- Carries 309 A between two cable lugs in a terminal block, and 18 kA for one second. The cables are 150 mm².
- Two M12 studs stand 58 mm apart, equally far from the bar's centre. Each has a 12.3 mm square neck, corner radius 2 mm, 4.5 mm long, and an 18 mm square head that pulls against the underside with up to 13 kN.
- Lug palms up to 34 mm wide lie on top.
- The housing's side walls are 36 mm apart. Plastic cheeks 2.5 mm high can hold the bar's long edges from 24 mm off centre outward.
- Up to 31 N m on either stud must pass through the bar into those cheeks at no more than about 10 MPa.
- Cabinet air, pollution degree 3; contact faces must stay low in resistance.
- Quantity: 50,000 a year.

Matching the cable gives the section: 30 x 5 mm is 150 mm², 2.1 A/mm² at 309 A. Copper ETP keeps the loss between the studs near 0.65 W.

The length comes from the torque. At 88 mm the bar overlaps each cheek by 20 mm, centred 34 mm from the middle. The couple is 31,000 / 68 = 456 N, which on 20 x 2.5 mm is 9 MPa.

Square holes of 12.5 mm with 2 mm corners key the studs with 0.1 mm a side. They leave 8.75 mm to the edges and to the ends, more than the 5 mm thickness, so they pierce cleanly. Beside a hole the copper is down to 87.5 mm², but the lug lies on it there and shares the current.

The bar is flat, with no bends. A press pierces and crops it from strip of its own width, with no scrap but the slugs from the holes. Tumbling breaks the burr, and tin plating protects the contact faces.

CAD program (FreeCAD, mm):

```python
"""Current bar."""

import FreeCAD as App
import Part
from FreeCAD import Vector

STUD_X = 29
BAR_L = 88
BAR_W = 30
BAR_T = 5
BAR_HOLE = 12.5
NECK_R = 2

bar = Part.makeBox(BAR_L, BAR_W, BAR_T, Vector(-BAR_L / 2, -BAR_W / 2, 0))

# square holes with rounded corners
for x in (-STUD_X, STUD_X):
    hole = Part.makeBox(BAR_HOLE, BAR_HOLE, BAR_T,
                        Vector(x - BAR_HOLE / 2, -BAR_HOLE / 2, 0))
    corners = [e for e in hole.Edges if e.BoundBox.ZLength > BAR_T / 2]
    bar = bar.cut(hole.makeFillet(NECK_R, corners))

result = bar
Part.show(result)
```
